Motors go out with an open power receptacle, and its pins need protecting until the cable is fitted. The cover should push on by hand, stay on in transit, and pull off without tools or damage to the thread.

The receptacle is a metal shell with a 1 1/8-18 thread, 28.58 mm outside. Taking the end of its 30 mm collar as datum, the shell rises 13 mm. The first 3 mm next to the collar are a relief, 0.8 mm below the thread's crest; the thread follows up to the end. Nothing stands beside it, but the cover may rise no more than 25 mm above the collar. It isn't part of the motor's sealing. We need 20,000 a year.

A soft push-on cover is a job for moulded LDPE, which gives enough to snap on and doesn't mark the thread.

The relief beside the collar is the natural catch. A full bead would have to stretch the whole skirt over the thread. Three nubs of 12° each only make the skirt flatten between them, which takes much less force. They reach about 0.3 mm inside the thread's crest, and ramps of 20° on both sides let the cap go on and come off alike.

The skirt is 16.5 mm high over all, so the 1.2 mm roof stays 2.3 mm above the shell. Its wall grows from about 0.85 mm at the mouth, where it has to flex, to 1.5 mm near the roof. A 34 mm rim at the closed end gives fingers something to pull on, and the mould parts just under it.

CAD program (CadQuery, mm):

```python
"""Cap. Three short nubs snap behind the receptacle's thread, with ramps of 20 degrees both ways; the skirt flattens between them and needn't stretch"""

import cadquery as cq

POWER_THREAD_D = 28.58
CAP_D, CAP_RIM_D, CAP_H, CAP_TOP = 31, 34, 16.5, 1.2
CAP_NUBS, CAP_NUB_SPAN, CAP_BEAD = 3, 12, 0.35  # count, degrees, and how far each reaches inside the thread's crest before its tip is rounded


def half_section(*points):
    """The half section of a round piece through points (r, z) or (r, z, fillet radius)."""
    outline = [p[:2] for p in points]
    section = cq.Sketch().polygon(outline + outline[:1])
    for r, z, radius in [p for p in points if len(p) == 3]:
        section = section.reset().vertices(cq.selectors.NearestToPointSelector((r, z, 0))).fillet(radius)
    return cq.Workplane("XZ").placeSketch(section.reset())


r = POWER_THREAD_D / 2
nub = half_section((r + 0.38, 0), (r + 0.6, 0), (r + 0.6, 4), (r + 0.38, 4), (r - CAP_BEAD, 2, 0.5)).revolve(CAP_NUB_SPAN, (0, 0, 0), (0, 1, 0))
cap = half_section((r + 0.36, 0), (CAP_D / 2, 0), (CAP_D / 2 + 0.3, CAP_H - CAP_TOP, 0.4), (CAP_RIM_D / 2, CAP_H - CAP_TOP), (CAP_RIM_D / 2, CAP_H, 0.5), (0, CAP_H),
                   (0, CAP_H - CAP_TOP), (r + 0.04, CAP_H - CAP_TOP, 0.5)).revolve(360, (0, 0, 0), (0, 1, 0))
for i in range(CAP_NUBS):
    cap = cap.union(nub.rotate((0, 0, 0), (0, 0, 1), (180 + 360 * i) / CAP_NUBS))

result = cap
```
